This front floor of a small toy car clips from below onto a body channel 25 mm wide, whose lips are 0.9 mm thick and 22 mm over their outsides, with hooks that stand out 0.3 mm, 1.3 mm above the lips' ends. Taking the M2 steering screw through it as the datum, a fork turns 20 degrees each way underneath and sends up a tang 5 mm wide and 0.9 mm thick, bent up from 4.8 mm behind the screw to stand 5.7 to 6.6 mm behind it, which the floor must stop against 25 N; a motor mount's plate, with keys 22.8 mm across, lies on the floor from 8 mm behind the screw rearwards, its leg goes down through the floor's level from 15.3 mm behind, and an M2 screw holds it 10.7 mm behind and 3.5 mm to the right. The channel's nose, which the floor's front end continues, leans forward 17 degrees as it rises and meets the floor's underside 5.4 mm ahead of the screw. It must come off for repairs, and 2,000 are needed a year.

Trunking's own lid already has the snap, so I cut this floor from that PVC extrusion and mill the rest. Barbs on its outer lips lie over the channel's hooks. Two inner ribs press the channel's lips outward from 4 mm above the underside, high enough up the rib for it to spring as the hooks pass, and they stand 0.1 mm into the lips so that nothing rattles.

The ribs are cut away from 8 mm behind the steering screw, which frees the floor for the mount's plate and keys. The floor itself has a mouth 19 mm wide that starts 15 mm behind the screw, just clear of the mount's leg.

The fork's tang runs in a curved slot between radii of 4 and 7.7 mm. Its ends lie flat against the tang's sides at 20 degrees, so 25 N spreads over about 0.9 x 0.9 mm, near 30 MPa. Inside corners are 1 mm, to suit the cutter.

CAD program (CadQuery, mm):

```python
"""Lid. x runs forward, y to the left and z up; the steering screw is at x = 45, y = 0, and the floor's underside is z = -4."""

from math import cos, radians, sin, tan
import cadquery as cq

WALL = 0.9
HALF = 12.5
ROOF, FLOOR = 12, -4
DECK = FLOOR + WALL  # the channel's lips stand on it
CREASE_DEPTH, NECK_DEPTH, HOOK_DEPTH = 11.2, 12.4, 13.8
NECK_HALF = 11
LATCH_PLAY = 0.1
RIB_HALF, RIB_HEIGHT, RIB_LEAN = 9.7, 6, 1.2
RIB_KNEE = 4  # each rib bears at the top of the channel's lip, so that it is long enough to spring as the hook passes
LID_GRIP = 0.1  # each rib stands this far into the channel's lip, so that the lid doesn't rattle
NOSE, NOSE_RAKE = 55.3, 17
LID_END = 27.2
LID_MOUTH, LID_MOUTH_HALF, RIB_CUT_HALF = 30, 9.5, 10.7  # room for the motor mount and the motor's leads
CUTTER_R = 1  # milled inside corners
SCREW_HOLE = 2.2
PIVOT = 45
STEER = 20
TANG_HALF = 2.5
GATE_FROM, GATE_TO = 4, 7.7  # radii of the lid's curved slot, whose ends stop that tang
PLATE_END = 37
STRAP_Y = -3.5
STRAP_SCREW = 34.3


def tan_of(angle):
    return tan(radians(angle))


LID_NOSE = NOSE - (ROOF - FLOOR) * tan_of(NOSE_RAKE)


def gate_end(behind, side):
    """A point on the side of the fork's tang, so far behind the pivot, at full lock."""
    lock = radians(STEER)
    return TANG_HALF * sin(lock) - behind * cos(lock), side * (TANG_HALF * cos(lock) + behind * sin(lock))


def both_sides(points):
    """Closes a half outline about its first coordinate's zero."""
    return [*points, *[(-a, b) for a, b in reversed(points)]]


def lid_section():
    """Across the lid, in (left, up): floor, two lips whose barbs lie over the channel's hooks, and two ribs that press the channel against them."""
    barb, rib_top = NECK_HALF, FLOOR + RIB_HEIGHT
    knee_half, rib_knee = NECK_HALF - WALL + LID_GRIP, FLOOR + RIB_KNEE
    return both_sides([
        (HALF, FLOOR), (HALF, ROOF - CREASE_DEPTH - 4 * LATCH_PLAY), (HALF - 2 * LATCH_PLAY, ROOF - CREASE_DEPTH - 4 * LATCH_PLAY),
        (barb, ROOF - NECK_DEPTH - LATCH_PLAY), (barb, ROOF - HOOK_DEPTH + LATCH_PLAY / 2), (HALF - WALL, ROOF - HOOK_DEPTH + LATCH_PLAY / 2), (HALF - WALL, DECK),
        (RIB_HALF, DECK), (knee_half, rib_knee), (knee_half - RIB_LEAN, rib_top), (knee_half - RIB_LEAN - WALL, rib_top),
        (knee_half - WALL, rib_knee), (RIB_HALF - WALL, DECK)])


lid = (
    cq.Workplane("YZ", origin=(LID_END, 0, 0))
    .polyline(lid_section()).close()
    .extrude(NOSE - LID_END)
    .edges("|X and <Z").fillet(WALL / 2)
)

# the raked nose
side_view = (
    cq.Workplane("XZ")
    .polyline([(LID_END, FLOOR), (LID_NOSE, FLOOR), (NOSE, ROOF), (LID_END, ROOF)]).close()
    .extrude(2 * HALF, both=True)
)
lid = lid.intersect(side_view)

for level, end, half in ((DECK, PLATE_END, RIB_CUT_HALF), (FLOOR, LID_MOUTH, LID_MOUTH_HALF)):  # ribs and floor are cut back for the motor mount
    lid = lid.cut(
        cq.Workplane("XY", origin=(LID_END, 0, level))
        .rect(2 * (end - LID_END), 2 * half)
        .extrude(RIB_HEIGHT)
        .edges("|Z").fillet(CUTTER_R)
    )

# the steering's slot
sector = (
    cq.Workplane("XY", origin=(PIVOT, 0, FLOOR))
    .polyline([gate_end(0, 1), gate_end(2 * GATE_TO, 1), gate_end(2 * GATE_TO, -1), gate_end(0, -1)]).close()
    .extrude(WALL)
)
gate = (
    cq.Workplane("XY", origin=(PIVOT, 0, FLOOR))
    .circle(GATE_TO).circle(GATE_FROM)
    .extrude(WALL)
    .intersect(sector)
    .edges("|Z").fillet(CUTTER_R)
)
lid = lid.cut(gate)

lid = (
    lid.copyWorkplane(cq.Workplane("XY", origin=(0, 0, DECK)))
    .pushPoints([(PIVOT, 0), (STRAP_SCREW, STRAP_Y)])
    .hole(SCREW_HOLE, WALL)
)

result = lid
```
